Two cables enter a robot's base through M20 glands, and their ready-made plugs are too large for gland holes. The base's connector plate therefore has a window, and this part closes it and holds the glands. From the lower left M3 thread in the connector plate, seen from inside the upright base, the others lie 48 mm up, 29 mm across, and at both. The window spans 5 to 43 mm up and 4 to 48 mm across, widened to −3 to 51 mm up between 34 and 58 mm across. The glands go at 11 and 37 mm up, 46 mm across, and their threads are 9 mm long with 4 mm nuts. Neighbouring fittings leave −8 to 58 mm up and −16 to 60 mm across. Fitters tug at the cables; 1,500 a year.

Once the connector plate is drawn off, the plugs behind it are parted and the power cable's screen is off its M4 earth screw on the plate's inner face, unscrewing four M3 screws has to free both cables with glands and plugs attached, so the part is a flat plate that overlaps the window all round.

It measures 58 by 64 mm with 5 mm corners. That covers the window's widened end by 1 mm at the side and 2 mm above and below, and stays clear of the fittings around it.

S235 sheet 2 mm thick stands up to tugging, and with the 4 mm nut it uses 6 of the gland's 9 mm of thread. The gland holes are Ø20.4 and the screw holes Ø3.4. Everything is in one plane, so a laser cuts it complete; it is then deburred and painted.

The model, in build123d:

```python
"""Gland plate.

x runs up and y across, to the right as seen from inside the base; z = 0 lies on the connector plate, and z points outward.
The brief's datum, the lower left M3 thread, is at x = 35, y = -9.
"""

from collections import namedtuple
from build123d import *

CLEAR = {2.5: 2.9, 3: 3.4, 4: 4.5, 5: 5.5, 6: 6.6, 8: 9}
CENTRE = [(0, 0)]


def top(z, x=0):
    return Plane((x, 0, z), (1, 0, 0), (0, 0, 1))


SHEET = 2
GLANDS_AT = [(72, 37), (46, 37)]
GLAND_THREAD = 20
GLAND_PLATE_AT, GLAND_PLATE, GLAND_PLATE_HOLES = (59, 18), (58, 64), [(35, -9), (83, -9), (35, 20), (83, 20)]


def rounded(w, h, r=0, at=(0, 0)):
    with BuildSketch() as sketch:
        with Locations(at):
            RectangleRounded(w, h, r) if r else Rectangle(w, h)
    return sketch.sketch


def discs(d, at=CENTRE):
    with BuildSketch() as sketch:
        with Locations(*at):
            Circle(d / 2)
    return sketch.sketch


def raised(sketch, on, height, taper=0, mode=Mode.ADD):
    """Extrudes a sketch from a plane; a negative height goes into it."""
    return extrude(on * sketch, abs(height), dir=on.z_dir * (1 if height > 0 else -1), taper=taper, mode=mode)


def sunk(sketch, on, depth):
    raised(sketch, on, -depth, mode=Mode.SUBTRACT)


Blank = namedtuple("Blank", "sketch t tapped", defaults=[()])  # tapped: (thread, spots)


def pierced(shape, *openings):
    with BuildSketch() as sketch:
        add(shape)
        for opening in openings:
            add(opening, mode=Mode.SUBTRACT)
    return sketch.sketch


def gland_plate_blank():
    return Blank(pierced(rounded(*GLAND_PLATE, 5, GLAND_PLATE_AT), discs(GLAND_THREAD + 0.4, GLANDS_AT), discs(CLEAR[3], GLAND_PLATE_HOLES)), SHEET)


blank = gland_plate_blank()

with BuildPart() as part:
    raised(blank.sketch, Plane.XY, blank.t)
    for d, spots in blank.tapped:
        sunk(discs(d, spots), top(blank.t), blank.t)

result = part.part
```
